- Job: inner half of a robot's hand. It closes the hand round an aluminium strip and carries a separate thumb.
- Datum: the parting plane and the wrist line.
- Strip: its near face lies 3 mm beyond the parting plane, inside the other half. Holes of 3.9 mm sit 13.5 mm below the wrist on the middle line, and 38.5 mm below it at ±12 mm.
- Other half: same outline, 66 mm wide at the palm with four 14 mm fingers. It has screw bosses behind the strip's holes and a rebate that starts 1.15 mm inside the skin, from 4.2 to 42.4 mm below the wrist.
- Thumb: a round root, 10.9 mm across at its end, at +12 or −12 mm depending on the hand.
- Room: 40 mm deep from the parting plane.
- Quantity: 800 a year, left and right in equal numbers.
- Wiped daily; pulled with up to 100 N.

The thumb changes sides between hands, but the palm need not. It gets two equal wells, 11 mm across at the floor. One takes the thumb's root, which is cemented in, and the other takes a screw. A third well of 9 mm near the wrist holds the second screw, so the heads sit deep below the skin. Left open, these two wells would be about 30 mm deep, and a cloth couldn't clean them. Once the screws are tight, each is therefore stopped with closed-cell foam rod and capped flush with the skin in 5 mm of white neutral-cure silicone sealant. The sealant follows the slanting mouth of the thumb well, which a round plug would fit at one angle only. The foam there is cut to the same slant: the well is about 16 mm deeper on its wrist side, and over a square end the sealant would be up to 21 mm thick and not cure in a week. It cures for a week before the first wiping, and is cut out when a screw must be reached.

All three wells run past the parting plane, and their 2.5 mm floors rest on the strip. The screws therefore squeeze floor, strip and the other half's bosses into one solid stack. Without that contact, tightening would pull the palm in.

It is injection moulded in ABS with 2.5 mm walls. The wells widen by a degree toward the outside, so the cores that form them draw out.

A lip along both edges, 1.25 to 2.35 mm inside the skin and 2 mm high, enters the rebate with 0.1 mm of play. It lines up the halves and hides the gap. It stops short of the rebate's ends, by 1 mm at the wrist and 0.4 mm at the fingers. If it were exactly as long as the rebate, a lip moulded 0.1 mm too long would hold the halves apart. The finger edges are cemented.

The part in build123d (millimetres):

```python
"""Palm. The origin lies on the shoulder axis, in the robot's middle: the parting plane is y = -223, the wrist line is z = -445.5, the fingers point down and the palm faces +y. The strip is called the spine."""

import math
from bisect import bisect
from functools import cache
from build123d import *

UPPER_ARM = (
    (-245, 32, 24, 17, 2.5, -222), (-205, 32.5, 27, 23, 2.5, -219), (-176, 33, 31, 21, 2.5, -217), (-120, 39, 35, 18, 2.5, -213), (-85, 42, 37, 18, 2.6, -209),
    (-47, 44, 37, 22, 2.8, -204), (-13, 44, 31, 19, 3, -199), (5, 41, 25, 16, 2.8, -196), (22, 32, 15, 12, 2.5, -192), (32, 21, 10, 9, 2.2, -189), (37, 12, 7, 6, 2.1, -187))
FOREARM = (
    (-445, 27, 25, 25, 2.3, -220), (-438, 30, 29, 28, 2.3, -221), (-426, 32, 32, 31, 2.3, -222), (-390, 33, 32, 32, 2.3, -225), (-322, 34, 31, 31, 2.4, -231),
    (-254, 35, 30, 26, 2.5, -233), (-215, 35, 31, 27, 2.5, -231), (-195, 34, 30, 25, 2.5, -228), (-175, 33, 25, 21, 2.5, -224))
PALM = ((-503, 26, 9, 3, 3, -223), (-499, 31, 17, 6, 3, -223), (-492, 33, 21, 12, 3, -223), (-480, 33, 23, 32, 2.8, -223), (-462, 29, 24, 30, 2.4, -223), (-445.5, 25, 21, 27, 2.3, -223))
FINGER = ((-558, 2, 2, 2, 2, -223), (-555, 4.5, 4.5, 5.5, 2, -223), (-548, 6.5, 9, 9, 2, -223), (-535, 7, 14, 10, 2, -223), (-515, 7, 17, 8, 2, -223), (-496, 7, 16, 7, 2, -223), (-486, 6, 13, 7, 2, -223))
FINGERS = ((-23.4, 8), (-7.8, 0), (7.8, 0), (23.4, 8))  # place across the hand and shortening
THUMB_WELL = 11
THUMB_SOCKETS = ((-12, -484), (12, -484))
WALL = 2.5  # mouldings
DRAFT = 1.5
SEAM = 0.1
REBATE, LIP, LIP_HIGH = 1.15, (1.25, 2.35), 2  # lap joints: the front half's rebate and the rear half's lip, measured in from the skin
BIG = 2000
LOW = (Align.CENTER, Align.CENTER, Align.MIN)
FRONT, REAR = -1, 1
SIDES = (1, -1)  # the robot's left and right
SHOULDER_HOLE = 53
WELL, BOSS = 9, 7  # screw wells and bosses for 3.5 mm tapping screws
PILOT, PILOT_DRAFT = {2.9: 2.35, 3.5: 2.85}, 0.6
ELBOW = Plane((0, -227, -208), z_dir=(0, 60, 43))  # the slanted seam
ARM_SCREWS = {UPPER_ARM: (-97, -165), FOREARM: (-310, -395), PALM: (-459,)}
ARM_LAPS = {UPPER_ARM: (-205, 22), FOREARM: (-436, -215), PALM: (-488, -450)}
THICK = 6.35
CLEAR = {3: 3.4, 3.5: 3.9, 4: 4.5, 5: 5.5, 6: 6.6, 8: 9}
SPINE_X = 226


def sin(angle):
    return math.sin(math.radians(angle))


def cos(angle):
    return math.cos(math.radians(angle))


def tan(angle):
    return math.tan(math.radians(angle))


def ease(t):
    t = min(max(t, 0), 1)
    return t * t * (3 - 2 * t)


@cache
def fine(rows):
    """Rows about a millimetre apart, on smooth curves that pass through the given ones and never overshoot them."""
    steps = [math.hypot(b[0] - a[0], max(abs(v - u) for u, v in zip(a[1:], b[1:]))) for a, b in zip(rows, rows[1:])]
    rates = [[(v - u) / h for u, v in zip(a, b)] for a, b, h in zip(rows, rows[1:], steps)]
    slopes = [rates[0], *([2 * p * q / (p + q) if p * q > 0 else 0 for p, q in zip(a, b)] for a, b in zip(rates, rates[1:])), rates[-1]]
    out = []
    for k, h in enumerate(steps):
        for t in (i / math.ceil(h) for i in range(math.ceil(h))):
            out.append(tuple((1 + 2 * t) * (1 - t) ** 2 * a + t * (1 - t) ** 2 * h * p + t * t * (3 - 2 * t) * b + t * t * (t - 1) * h * q
                             for a, b, p, q in zip(rows[k], rows[k + 1], slopes[k], slopes[k + 1])))
    return [*out, rows[-1]]


def row_at(table, z):
    k = min(max(bisect(table, (z,)), 1), len(table) - 1)
    a, b = table[k - 1], table[k]
    return tuple(u + (v - u) * (z - a[0]) / (b[0] - a[0]) for u, v in zip(a, b))


def spot(row, angle, side):
    """The point of a section at an angle from the parting. The section leans in from the parting, for draft."""
    z, half, front, back, n, mid = row
    depth = front if side == FRONT else back
    reach = (abs(cos(angle)) ** n + abs(sin(angle)) ** n) ** (-1 / n)
    u, v = reach * cos(angle), reach * sin(angle)
    return u * (half - tan(2 * DRAFT) * min(depth, half) * v * math.exp(-3 * v)), mid + side * depth * v, z


def sunk(table, k, angle, side, inset):
    """That point of row k moved inward, square to the skin, as (z, x, y)."""
    here = spot(table[k], angle, side)
    a = [p - q for p, q in zip(spot(table[k], angle + 0.2, side), spot(table[k], angle - 0.2, side))]
    b = [p - q for p, q in zip(spot(table[min(k + 1, len(table) - 1)], angle, side), spot(table[max(k - 1, 0)], angle, side))]
    normal = (a[1] * b[2] - a[2] * b[1], a[2] * b[0] - a[0] * b[2], a[0] * b[1] - a[1] * b[0])
    x, y, z = (p - side * inset * n / math.hypot(*normal) for p, n in zip(here, normal))
    return z, x, y


def sections(rows, side, inset, z0, z1, step, columns, past):
    """The points of evenly spaced level sections through one half of a skin, which runs past the parting by an angle."""
    table = fine(rows)
    lines = [[sunk(table, k, (180 + 2 * past) * i / columns - past, side, inset) for k in range(len(table))] for i in range(columns + 1)]
    levels = [z0, *(p[0] for p in lines[0] if z0 + 0.01 < p[0] < z1 - 0.01), z1]
    count = max(round(len(levels) / step), 4)
    heights = [row_at(list(enumerate(levels)), i * (len(levels) - 1) / count)[1] for i in range(count + 1)]
    return [[(*row_at(line, z)[1:], z) for line in lines] for z in heights]


def curve(points):
    return Edge.make_spline([Vector(p) for p in points], parameters=[i / (len(points) - 1) for i in range(len(points))])


def vault(grid):
    """A solid that arches through rows of points and is closed straight across their ends."""
    sheet = Face.make_gordon_surface([curve(points) for points in grid], [curve([points[k] for points in grid]) for k in (0, -1)])
    first, last, left = (sheet.edges().sort_by_distance(spot)[0] for spot in (grid[0][2], grid[-1][2], grid[2][0]))
    right = (-sheet).edges().sort_by_distance(grid[2][-1])[0]  # on the reversed sheet it runs the same way as the left edge
    ends = [Face(Wire([edge, Edge.make_line(edge @ 1, edge @ 0)])) for edge in (first, last)]
    return Solid(Shell([sheet, Face.make_surface_from_curves(left, right), *ends])).fix()


@cache
def skin(rows, side, inset, z0, z1, relief=None, step=14, columns=28, past=2):
    """One half of a body between two heights, inset from its skin. relief(x, z) raises the front."""
    grid = sections(rows, side, inset, z0, z1, step, columns, past * (1 + inset / 5))
    if relief:
        grid = [[(x, y - relief(x, z) * ease(-y / 45), z) for x, y, z in points] for points in grid]
    return vault(grid)


def skin_y(rows, side, x, z):
    """Where the skin lies in y."""
    row, low, high = row_at(fine(rows), z), 0, 180
    for _ in range(40):
        angle = (low + high) / 2
        low, high = (angle, high) if spot(row, angle, side)[0] > x else (low, angle)
    return spot(row, angle, side)[1]


CUT = Mode.SUBTRACT
MIDDLE = ((0, 0),)


def stud(d, z0, z1, spots=MIDDLE, on=Plane.XY, mode=Mode.ADD):
    with Locations(*[on.location * Pos(x, y, min(z0, z1)) for x, y in spots]):
        Cylinder(d / 2, abs(z1 - z0), align=LOW, mode=mode)


def bore(d, z0, z1, spots=MIDDLE, on=Plane.XY):
    stud(d, z0, z1, spots, on, CUT)


def drafted(d, z0, z1, spots=MIDDLE, on=Plane.XY, mode=Mode.ADD, draft=1):
    """A moulded boss or well: d across at z0, and wider toward z1."""
    ends = (d / 2, d / 2 + abs(z1 - z0) * tan(draft))
    with Locations(*[on.location * Pos(x, y, min(z0, z1)) for x, y in spots]):
        Cone(*(ends if z1 > z0 else ends[::-1]), abs(z1 - z0), align=LOW, mode=mode)


def pilot(d, mouth, floor, spots, on=Plane.XY):
    """Cored holes for tapping screws."""
    drafted(PILOT[d], mouth, floor, spots, on, CUT, -PILOT_DRAFT)


def lap_joint(rows, side, spans, gap=SEAM, inset=0):
    """Along both edges of a half shell: the rear half's lip, or the front half's rebate for it."""
    table = fine(rows)
    if side == REAR:
        corners = ((LIP[0], gap + 0.3), (LIP[1], gap + 0.3), (LIP[1], -LIP_HIGH), (LIP[0] + 0.1, -LIP_HIGH))
    else:
        corners = ((REBATE, 0.5), (WALL + 1, 0.5), (WALL + 1, -LIP_HIGH - 2 * gap), (REBATE + 0.05, -LIP_HIGH - 2 * gap))
    strips = []
    for first, last in ([bisect(table, (z,)) for z in span] for span in spans):
        if side == REAR:  # the lip ends a row short of the rebate, so that its ends have play
            first, last = first + 1, last - 1
        count = max((last - first) // 6, 4)
        stations = [first + round((last - first) * i / count) for i in range(count + 1)]
        rings = [[(*sunk(table, k, 0, side, inset + deep)[:2], table[k][5] + y) for deep, y in corners] for k in stations]
        for s in SIDES:
            rails = [curve([(s * x, y, z) for z, x, y in line]) for line in zip(*rings)]
            ends = [Face(Wire.make_polygon([rail @ at for rail in rails])) for at in (0, 1)]
            strips.append(Solid(Shell([*(Face.make_surface_from_curves(rails[k - 1], rails[k]) for k in range(4)), *ends])).fix())
    add(strips, mode=Mode.ADD if side == REAR else CUT)


def wells(spots, floor, side, wall, d=WELL):
    """Screw wells from the outside of a shell down to WALL short of y = floor. With wall: their bodies, which stand in its room."""
    drafted(d + 2 * wall, -floor - side * (WALL - wall), -floor - side * 110, spots, Plane.XZ, CUT)


def limb_bodies(rows, side, inset):
    """Half a limb. Shoulder and fingertips are closed and the other ends open; level ends lean for draft."""
    low = rows[0][0] + (inset if rows is PALM else -inset / 2)
    high = rows[-1][0] - (inset if rows is UPPER_ARM else -inset / 2)
    body = skin(rows, side, inset, low, high, step=4 if rows is PALM else 7, columns=20, past=8)
    for z, row, way in ((low, rows[0], 1), (high, rows[-1], -1)):
        body = body.split(Plane((0, row[5], z + way * 0.2), z_dir=(0, -side * tan(1), way)))
    fingers = [Pos(x, 0, short) * skin(FINGER, side, inset, FINGER[0][0] + 2 * inset, FINGER[-1][0], step=5, columns=10, past=12) for x, short in FINGERS if rows is PALM]
    return [body, *fingers]


def limb_beyond(rows, side, gap):
    """All that lies on the other side of a limb's parting, which is flat in the hand and curved in the arm."""
    if rows is PALM:
        return Solid.make_box(BIG, BIG, BIG, Plane((-BIG / 2, PALM[0][5] + side * gap - BIG * (side == REAR), -BIG / 2)))
    line = [(row[5] + side * gap, row[0]) for row in fine(rows)[::12]]
    line = [(line[0][0], line[0][1] - 60), *line, (rows[-1][5] + side * gap + 1, rows[-1][0] + 6), (rows[-1][5] + 6, rows[-1][0] + 60)]
    with BuildPart(mode=Mode.PRIVATE) as body:
        with BuildSketch(Plane.YZ):
            with BuildLine():
                Spline(*line)
                far = line[0][0] - side * 200
                Polyline(line[-1], (far, line[-1][1]), (far, line[0][1]), line[0])
            make_face()
        extrude(amount=200, both=True)
    return body.part


def limb_wells(rows):
    """A limb's screw wells: their diameter and their spots."""
    return [(WELL, [(0, z) for z in ARM_SCREWS[rows]]), *[(THUMB_WELL, THUMB_SOCKETS)] * (rows is PALM)]


def limb_half(rows, side):
    """The outer half (FRONT) has the bosses and the inner half (REAR) the screw wells; the spine lies between them."""
    screws = [spot for _, spots in limb_wells(rows) for spot in spots]
    with BuildPart() as shell:
        add(limb_bodies(rows, side, 0))
        if (rows, side) == (UPPER_ARM, REAR):  # its wells reach past the parting
            stud(WELL + 4 * WALL, SPINE_X - 20, SPINE_X + 1, screws, Plane.XZ)
        if (rows, side) == (PALM, REAR):
            stud(THUMB_WELL + 3 * WALL, SPINE_X - 4, SPINE_X + 0.2, THUMB_SOCKETS, Plane.XZ)
        with BuildPart(mode=CUT):
            add(limb_bodies(rows, side, WALL))
            add(limb_beyond(rows, side, SEAM))
            if side == FRONT:
                drafted(BOSS, SPINE_X + THICK, SPINE_X + 60, screws, Plane.XZ, CUT)
            else:
                for d, spots in limb_wells(rows):
                    wells(spots, -SPINE_X, side, WALL, d)
        if side == FRONT:
            for x, z in screws:
                pilot(3.5, SPINE_X + THICK, -skin_y(rows, side, x, z) - WALL - 1.5, [(x, z)], Plane.XZ)
        else:
            for d, spots in limb_wells(rows):
                wells(spots, -SPINE_X, side, 0, d)
            bore(CLEAR[3.5], 0, BIG, screws, Plane.XZ)
            if rows is UPPER_ARM:
                bore(SHOULDER_HOLE, 0, BIG, on=Plane.XZ)
        lap_joint(rows, side, [ARM_LAPS[rows]])
        if rows is UPPER_ARM:
            split(bisect_by=ELBOW.offset(SEAM))
        else:
            split(bisect_by=ELBOW.offset(-SEAM), keep=Keep.BOTTOM)
    return shell.part


@cache
def make_palm():
    return limb_half(PALM, REAR)


result = make_palm()
```
